This case holds the motor of a robot's wrist joint. Datum: the joint's axis, z = 0 on the case's front face, angles from the housing's side port.

- Front: an adapter plate with a 49.96 mm spigot, 3 mm high.
- Housing: a ledge at z = 4 with a 57 mm bore, 8 mm long. Eight M3 screws on a 64 mm circle, the first at 22.5°, clamp plate and case to it. 36 N m peak crosses the joint. Ahead of the ledge the bore is 70 mm; behind it 73 mm.
- Stator: 49.96 mm across, z = 4.5 to 30.5, bonded. Its three leads, 1.5 mm each, leave at 305°.
- Rear bearing: 24 mm outside, 5 mm wide, z = 33.5 to 38.5. It must slide freely until it is bonded; the front one locates the rotor.
- Brake: a 3.94 mm pin slides along z at radius 21.5 mm, 150°. The brake's disc turns 6.5 mm behind z = 40.5.
- Three M3 spacers stand at z = 40.5, radius 24 mm, at 0°, 120° and 240°.

We build 360 a year.

The air gap depends on stator and rear bearing sharing one axis. A turned case in 6061-T6 lets both seats be cut in one chucking; holes and slot follow on the mill.

The stator's bore is 50 mm with a 3 mm wall outside it. The flange, 69.4 mm across and 4 mm thick, lies between adapter plate and ledge. Eight M3 at about 2.2 kN give 8 × 2200 × 0.15 × 0.032 = 84 N m by friction, against 36. A 56.9 mm pilot finds the housing's bore.

The bearing seat is 24.04 mm, a sliding fit. Its lip stands 0.5 mm behind the bearing, so the ring is bonded where the rotor puts it and nothing is strained.

The end wall is 7 mm thick round the bearing and 10 mm further out, which gives the spacers 10 mm of thread and the brake pin a 4 mm guide, 7 to 10 mm long. A slot 7 mm wide through this wall lets the leads out sideways, below the end face, so they stay clear of the brake.

The model, in FreeCAD:

```python
"""Small motor case. z = 0 lies 16.5 mm behind its front face."""

import math
import FreeCAD as App
import Part
from FreeCAD import Vector

LEAD = 0.5  # lead-in chamfers
SLIP = 0.04
SOCKET_PLAY = 0.1
CLEAR = {2.5: 2.9, 3: 3.4, 4: 4.5, 5: 5.5, 6: 6.6, 8: 9}  # clearance holes, ISO 273 medium
PIN_D = 4
BRAKE_AT = 150
LEAD_SLOT = 7

front = 52
bolt = 3
gear_d, gear_l, ring_pcd, ring_bolts = 70, 28.5, 64, 8  # SHG-14 hat unit
adapter, flange, case_d, case_end, stator_d, stator_l = 4, 4, 56, 24, 50, 26
bearing = (15, 24, 5, 17.9)  # bore, outside, width, inner ring's shoulder
star_r, spacer_r, spacer_at, lead_at = 19, 24, 0, 305

pilot_d = case_d + 1
out_z = 3 - front
gear_z = out_z + gear_l
case_z = gear_z + adapter
ledge_z = case_z + flange
rear_bearing_z = case_end - 2 - bearing[2]
stator_z = rear_bearing_z - 3 - stator_l
stator_top = stator_z + stator_l
pin_r = star_r + PIN_D / 2 + 0.5
lead_slot_r = spacer_r - 4


def polar(r, angle):
    return r * math.cos(math.radians(angle)), r * math.sin(math.radians(angle))


def circle_of(d, count, start=0):
    return [polar(d / 2, start + 360 * k / count) for k in range(count)]


def outline(points):
    """A closed face through (x, z); a third number chamfers that corner."""
    corners = []
    for k, (u, v, *size) in enumerate(points):
        corner = Vector(u, 0, v)
        if size:
            for q in (points[k - 1], points[(k + 1) % len(points)]):
                along = Vector(q[0], 0, q[1]) - corner
                along.normalize()
                corners.append(corner + along * size[0])
        else:
            corners.append(corner)
    return Part.Face(Part.makePolygon(corners + corners[:1]))


def holes(points, d, z, depth):
    """Cutters for round holes along z, from z up by depth."""
    return [Part.makeCylinder(d / 2, depth, Vector(x, y, z)) for x, y in points]


r, pilot, bore, seat = case_d / 2, (pilot_d - SOCKET_PLAY) / 2, stator_d / 2, (bearing[1] + SLIP) / 2
stop, floor, lip, rim = stator_top, rear_bearing_z, case_end - 1.5, gear_d / 2 - 0.3

profile = outline([
    (bore, case_z, LEAD), (rim, case_z, 0.3), (rim, ledge_z, 0.3), (pilot, ledge_z),
    (pilot, ledge_z + 5), (r, ledge_z + 6), (r, case_end, 1),
    (seat - 1.5, case_end), (seat - 1.5, lip), (seat, lip), (seat, floor, LEAD),
    (spacer_r - 3, floor), (spacer_r - 3, stop), (bore, stop)])
part = profile.revolve(Vector(0, 0, 0), Vector(0, 0, 1), 360)

cutters = holes(circle_of(ring_pcd, ring_bolts, 180 / ring_bolts), CLEAR[bolt], case_z, flange)
cutters += holes(circle_of(2 * spacer_r, 3, spacer_at), 3, stop, case_end - stop)
cutters += holes([polar(pin_r, BRAKE_AT)], PIN_D, stop, case_end - stop)

# the phase leads leave sideways, well under the brake
half = LEAD_SLOT / 2
a = Vector(lead_slot_r, -half, stop)
b = Vector(r + LEAD_SLOT, -half, stop)
c = Vector(r + LEAD_SLOT, half, stop)
d = Vector(lead_slot_r, half, stop)
slot = Part.Wire([
    Part.LineSegment(a, b).toShape(),
    Part.LineSegment(b, c).toShape(),
    Part.LineSegment(c, d).toShape(),
    Part.Arc(d, Vector(lead_slot_r - half, 0, stop), a).toShape()])
lead_slot = Part.Face(slot).extrude(Vector(0, 0, case_end - stop))
lead_slot.rotate(Vector(0, 0, 0), Vector(0, 0, 1), lead_at)
cutters.append(lead_slot)

result = part.cut(cutters).removeSplitter()
Part.show(result)
```
